A satellite antenna with a compass, 25 g in all, has to stand high above a drone's power leads and keep its heading. It is carried between two sockets of 4.1 mm bore: the lower is 18 mm deep, and the upper, in the antenna, is 12 mm deep with its end 167 mm above the lower one's bottom. Each has an M3 set screw with a flat point, 8 mm from the socket's bottom and both from the same side. The rotors shake the frame at 50 to 72 Hz, magnetic material is ruled out, and 200 are needed a year.

A compass rules out steel, so this is 4 mm rod of 7075-T6, sawn to 167 mm. It fills both sockets to the bottom with 0.1 mm of play.

A set screw on a round rod can slip and turn the compass. So I mill a flat at each end, 0.5 mm deep and 8 mm long, centred on the screw. Both flats lie on the same side, and tightening the screws squares the antenna to the frame.

The rod must not resonate with the rotors. About 149 mm stand free up to the antenna's middle: 3 × 72,000 × 12.6 / 149³ = 0.82 N/mm, which with 25 g and the rod's own share gives about 28 Hz. That is well below 50 Hz; the rotors pass it only while running up.

CAD program (build123d, mm):

```python
"""Mast."""

from build123d import *

MAST_D = 4
MAST_FLAT = 0.5
MAST_FLAT_L = 8
MAST_SET_Z = 8
MAST_FOOT_Z = 242
MAST_FOOT_L = 48
MAST_SOCKET = 18
ANTENNA_Z = 435
ANTENNA_HUB = (11, 8)
ANTENNA_SOCKET = 12
UP = (Align.CENTER, Align.CENTER, Align.MIN)
MAST_Z = MAST_FOOT_Z + MAST_FOOT_L - MAST_SOCKET
MAST_L = ANTENNA_Z - ANTENNA_HUB[1] + ANTENNA_SOCKET - MAST_Z

with BuildPart() as mast:
    Cylinder(MAST_D / 2, MAST_L, align=UP)
    with Locations(*[(-MAST_D / 2, 0, z) for z in (MAST_SET_Z, MAST_L - MAST_SET_Z)]):
        Box(2 * MAST_FLAT, MAST_D, MAST_FLAT_L, mode=Mode.SUBTRACT)

result = mast.part
```
